The outer end of a rover's wheel hub needs a closure that also holds the wheel's outboard bearing. Sizes run outward from the end face of the hub's drum, which turns at 60 rpm. The drum has an 89 mm H7 bore, 5 mm deep, and a 96 mm outside with five ribs of 4 mm radius centred on that circle, each tapped M3. A fixed 12 mm stub carries a 6001 bearing (28 × 8 mm) from 2 to 10 mm. Around the stub, a still disc 76 mm across reaches 1 mm, and three screw heads 7 mm wide on a 62 mm circle reach 5 mm. The bearing brings up to 550 N radially. Grease must stay in and splashes out, and a 36 × 1.5 mm trim disc is bonded on the end. The closure may stand out 20 mm. Sixty are needed a year.

Bearing and drum must share one axis, so the pilot and the bearing seat are turned in one chucking from 6061. Sixty a year would not pay for a die.

The pilot is 88.94 mm across and 5 mm long. Its groove squeezes a 1.5 mm O-ring to 1.2 mm in the bore. The seat is bored for an M7 fit: the outer ring turns under a load that stands still, and would creep in a loose seat. A 25 mm throat behind it stops the ring.

Inside, a ring-shaped recess is turned to 6.5 mm from the drum's face, 1.5 mm clear of the still screw heads. It leaves a 38 mm boss, 5 mm thick round the bearing.

A 3 mm flange follows the drum's ribs, with a 3.4 mm hole and a spot face at each. The end tapers and stands out 13 mm, with a shallow recess for the trim disc. It is painted black.

The part in build123d (millimetres):

```python
"""Cap; z runs outward, and the drum's end face lies at z = 54."""

import math
from build123d import *

LEAD = 0.5  # lead-in chamfer
CLEAR = {3: 3.4, 4: 4.5, 5: 5.5, 6: 6.6, 8: 9}  # clearance holes
SPOKES = 5
RIB_START = 90
DRUM_D = 96
DRUM_END = 54
RIB_R = 4
RIB_BLEND = 4.2
CAP_END, CAP_END_D, CAP_LUG, CAP_SPOT, DISC_D, DISC_T = 67, 82, 3, 8, 36, 1.5
PILOT_D = 89
PILOT_L = 5
PILOT_PLAY = 0.06
GROOVE_D = 86.6
GROOVE_W = 2
CAP_BEARING = (12, 28, 8)
CAP_BEARING_AT = 56
BEARING_PRESS = 0.012
CAP_ROOM_D, CAP_ROOM_END, CAP_BOSS_D = 80, 60.5, 38


def polar(radius, angle):
    return radius * math.cos(math.radians(angle)), radius * math.sin(math.radians(angle))


def circle_of(radius, count, start=0):
    return [polar(radius, start + k * 360 / count) for k in range(count)]


def outline(points, plane=Plane.XY):
    """A closed sketch; a corner's third number is its chamfer, a fourth is its radius."""
    with BuildSketch(plane) as sketch:
        Polygon(*[p[:2] for p in points], align=None)
        for p in (p for p in points if len(p) > 2):
            corner = sketch.vertices().sort_by_distance((*p[:2], 0))[0]
            chamfer(corner, p[2]) if len(p) == 3 else fillet(corner, p[3])
    return sketch.sketch


def half_section(points):
    """The (radius, z) outline of a turned piece."""
    return outline(points, Plane.XZ)


UP = (Align.CENTER, Align.CENTER, Align.MIN)
RIBS = circle_of(DRUM_D / 2, SPOKES, RIB_START)


def ribbed_outline():
    with BuildSketch() as plan:
        Circle(DRUM_D / 2)
        with Locations(*RIBS):
            Circle(RIB_R)
        fillet([v for v in plan.vertices() if abs(Vector(v).length - DRUM_D / 2) < 0.01 and min((Vector(v) - Vector(p)).length for p in RIBS) < RIB_R + 0.01], RIB_BLEND)
    return plan.sketch


RIBBED_D = DRUM_D + 2 * RIB_R
PILOT_R = (PILOT_D - PILOT_PLAY) / 2
CAP_START = DRUM_END - PILOT_L
GROOVE_IN = 1.4
CAP_SEAT, CAP_BORE, CAP_THROAT, STUB_END = DRUM_END + CAP_LUG, CAP_BEARING[1] - BEARING_PRESS, CAP_BEARING[1] - 3, CAP_BEARING_AT + CAP_BEARING[2]
CAP_OUTSIDE = [(PILOT_R, CAP_START, LEAD), (PILOT_R, DRUM_END), (RIBBED_D / 2 + 1, DRUM_END), (RIBBED_D / 2 + 1, CAP_SEAT), (DRUM_D / 2 - 0.6, CAP_SEAT), (CAP_END_D / 2 + 1, CAP_END, 0, 3)]
CAP_RECESS = [(DISC_D / 2 + 0.1, CAP_END), (DISC_D / 2 + 0.1, CAP_END - DISC_T), (CAP_THROAT / 2, CAP_END - DISC_T)]
CAP_INSIDE = [(CAP_THROAT / 2, STUB_END), (CAP_BORE / 2, STUB_END), (CAP_BORE / 2, CAP_BEARING_AT, LEAD), (CAP_ROOM_D / 2, CAP_BEARING_AT), (CAP_ROOM_D / 2, CAP_START)]

with BuildPart() as cap:
    revolve(half_section(CAP_OUTSIDE + CAP_RECESS + CAP_INSIDE), Axis.Z)
    extrude(ribbed_outline(), CAP_END, mode=Mode.INTERSECT)
    with BuildSketch(Plane.XY.offset(CAP_START + GROOVE_IN)):
        Circle(PILOT_D / 2)
        Circle(GROOVE_D / 2, mode=Mode.SUBTRACT)
    extrude(amount=GROOVE_W, mode=Mode.SUBTRACT)
    with BuildSketch(Plane.XY.offset(CAP_BEARING_AT)):  # room for the three still screw heads
        Circle(CAP_ROOM_D / 2 - 2)
        Circle(CAP_BOSS_D / 2, mode=Mode.SUBTRACT)
    extrude(amount=CAP_ROOM_END - CAP_BEARING_AT, mode=Mode.SUBTRACT)
    with Locations(*[(x, y, CAP_SEAT) for x, y in RIBS]):
        Cylinder(CAP_SPOT / 2 + 0.2, CAP_END - CAP_SEAT, align=UP, mode=Mode.SUBTRACT)
        Hole(CLEAR[3] / 2, CAP_LUG)

result = cap.part
```
